This gear sits on a servo motor's shaft and drives the first joint of a robot arm. Distances run from the motor's mounting face along the shaft.

- Mating gear: 91 teeth, module 1.5, 20° pressure angle, 87 mm centre distance, lying 37 to 52 mm from the face. Its teeth are thinned by 0.06 mm; total play should be 0.12 mm.
- Shaft: 19 mm, shoulder at 5 mm, end at 45 mm, with a 6 mm key centred at 30 mm and an M6 thread in its end. An M6 × 25 screw holds the gear, with a steel washer 22 mm across and 2 mm thick under its head. The housing's floor lies 65 mm from the face.
- It must pass a 43 mm bore together with the motor.
- Peak torque 8.3 N m; speed 4,000 rpm, reversing.
- Grease lubrication; 300 a year.

The centre distance settles the tooth count: 2 × 87/1.5 − 91 = 25. The outside is then 40.5 mm, which passes the 43 mm bore.

The teeth are 17 mm wide, 1 mm over the mating gear at each end, so small axial errors don't narrow the contact. Peak torque gives 8.3/0.01875 = 443 N at the pitch circle, and about 58 MPa of bending in a tooth over the 15 mm that mesh. Constant reversing at 4,000 rpm is a matter of wear, so I choose 16MnCr5, hobbed and case hardened, with the bore ground afterwards.

A 32 mm hub runs up to the shaft's shoulder, against which the end screw draws the gear. The washer under its head is too thin for that: over the open 19 mm bore, 2 mm of mild steel folds at about 2 kN, and an M6 screw tightened to 10 N m pulls 10/(0.2 × 0.006) = 8,300 N. So I ask the washer's designer for one of C45, 22 mm across and 5 mm thick, which bears about 18 kN; the gear must not be fitted with the thin one. With the thick one the screw keeps 12 mm of thread, and its head clears the housing's floor by 1 mm. The keyway is broached right through. At its corners it leaves 3.3 mm of wall in the hub and 4.2 mm under the tooth roots. The teeth are thinned by 0.06 mm for their half of the play.

CAD program (build123d, mm):

```python
"""Pinion. The motor's mounting face lies at z = 273 and its shaft points down, so distances from the face run toward -z."""

import math
from typing import NamedTuple
from build123d import *

LEAD_IN = 0.5  # chamfer of bores, spigots and shaft ends


def polar(r, angle, centre=(0, 0)):
    return centre[0] + r * math.cos(math.radians(angle)), centre[1] + r * math.sin(math.radians(angle))


def circle_of(count, across, start=0, centre=(0, 0)):
    return [polar(across / 2, start + 360 * k / count, centre) for k in range(count)]


class Turned(NamedTuple):
    """A round piece along z from start: its outside and its bore as steps (diameter, up to z)."""

    start: float
    outside: list
    bore: list = ()
    edge: float = LEAD_IN

    def line(self, inside=False):
        """The outside or the bore as (r, z) upward, its corners chamfered."""
        steps = self.bore if inside else self.outside
        into, out, low = (-1 if inside else 1), [], self.start
        for k, (d, high) in enumerate(steps):
            breaks = []
            for other in (steps[k - 1] if k else None, steps[k + 1] if k + 1 < len(steps) else None):
                rise = into * (d - other[0]) / 2 if other else math.inf
                breaks.append(round(min(self.edge, rise / 3, (high - low) / 3), 1) if rise > 0 and d else 0)
            a, b = breaks
            out += [(d / 2 - into * a, low), (d / 2, low + a), (d / 2, high - b), (d / 2 - into * b, high)]
            low = high
        return list(dict.fromkeys(out)) or [(0, self.start), (0, self.end)]

    @property
    def end(self):
        return self.outside[-1][1]

    def section(self):
        return self.line() + self.line(inside=True)[::-1]


def spun(points):
    """The solid about z whose half section runs through (r, z), or (r, z, radius) at a rounded corner."""
    with BuildPart() as body:
        with BuildSketch(Plane.XZ) as half:
            Polygon(*[p[:2] for p in points], align=None)
            for r, z, radius in (p for p in points if len(p) > 2):
                fillet(half.vertices().sort_by_distance((r, z, 0))[0], radius)
        revolve(axis=Axis.Z)
    return body.part


def prism(sketch, axis, start, end, draft=0, edge=0):
    """A sketch carried along an axis from start to end, narrowing by draft; edge rounds its far rim."""
    plane = {"X": Plane.YZ.offset(start), "Y": Plane.XZ.offset(-start), "Z": Plane.XY.offset(start)}[axis]
    with BuildPart() as body:
        extrude(sketch, amount=abs(end - start), dir=(0, 0, 1), taper=draft)
        if edge:
            fillet(body.faces().sort_by(Axis.Z)[-1].edges(), edge)
        if (end > start) == (axis == "Y"):
            mirror(body.part, Plane.XY, mode=Mode.REPLACE)
    return body.part.moved(plane.location)


def cut_holes(*patterns):
    for pattern in patterns:
        tool = spun(pattern.section())
        with Locations(*pattern.places()):
            add(tool, mode=Mode.SUBTRACT)


def turned_piece(shape, *patterns):
    with BuildPart() as piece:
        add(spun(shape.section()))
        cut_holes(*patterns)
    return piece.part


class Servo(NamedTuple):
    """Sizes of an AC servo motor; those along the shaft are measured from its mounting face."""

    frame: float
    flange_t: float
    corner: float
    bolt_circle: float
    m: int
    pilot: float
    shaft: float
    shaft_l: float
    shoulder: float
    key_z: float
    stator_l: float
    brake_l: float
    encoder_l: float

    def points(self, centre=(0, 0), turn=0):
        return circle_of(4, self.bolt_circle, 45 + turn, centre)

    @property
    def length(self):
        return self.stator_l + self.brake_l + self.encoder_l


SERVO_2000 = Servo(100, 12, 132, 115, 8, 95, 19, 45, 5, 30, 122, 42, 46)
MODULE = 1.5
PINION_TEETH = 25
BACKLASH = 0.06
J1_MOTOR_Z = 273
GEAR_LOW = 221
GEAR_HIGH = 236
PINION_TOP = J1_MOTOR_Z - SERVO_2000.shoulder
PINION_BLANK = Turned(GEAR_LOW - 1, [(MODULE * (PINION_TEETH + 2), GEAR_HIGH + 1), (32, PINION_TOP)], [(SERVO_2000.shaft, PINION_TOP)])
KEYS = {8: (2, 8, 1.2, 1), 9: (3, 8, 1.8, 1.4), 10: (3, 8, 1.8, 1.4), 14: (5, 16, 3, 2.3), 19: (6, 25, 3.5, 2.8), 30: (5, 16, 3, 2.3)}


def tooth_gaps(teeth, low, high):
    """Cuts involute teeth of 20 degrees into the blank; a tooth lies on +x."""
    pitch_r = MODULE * teeth / 2
    base_r, root_r, tip_r = pitch_r * math.cos(math.radians(20)), pitch_r - 1.25 * MODULE, pitch_r + MODULE + 0.2
    involute = lambda r: math.degrees(math.tan(a := math.acos(base_r / r)) - a)
    half_gap = lambda r: 90 / teeth + math.degrees(BACKLASH / 2 / pitch_r) - involute(pitch_r) + involute(max(r, base_r))
    radii = [max(root_r, base_r), pitch_r - 0.3 * MODULE, tip_r]
    with BuildSketch() as gap:
        with BuildLine():
            for side in (1, -1):
                ThreePointArc(*[polar(r, side * half_gap(r)) for r in radii])
            Line(polar(tip_r, half_gap(tip_r)), polar(tip_r, -half_gap(tip_r)))
            Polyline(*dict.fromkeys(polar(r, side * half_gap(r)) for r, side in ((radii[0], 1), (root_r, 1), (root_r, -1), (radii[0], -1))))
        make_face()
    cutter = prism(gap.sketch, "Z", low, high)
    with PolarLocations(0, teeth, 180 / teeth):
        add(cutter, mode=Mode.SUBTRACT)


def hub_keyway(shaft, low, high):
    width, _, _, depth = KEYS[shaft]
    with Locations((0, 0, low)):
        Box(shaft / 2 + depth, width, high - low, align=(Align.MIN, Align.CENTER, Align.MIN), mode=Mode.SUBTRACT)


with BuildPart() as pinion:
    add(turned_piece(PINION_BLANK))
    tooth_gaps(PINION_TEETH, GEAR_LOW - 1, GEAR_HIGH + 1)
    hub_keyway(SERVO_2000.shaft, PINION_BLANK.start, PINION_TOP)

result = pinion.part
```
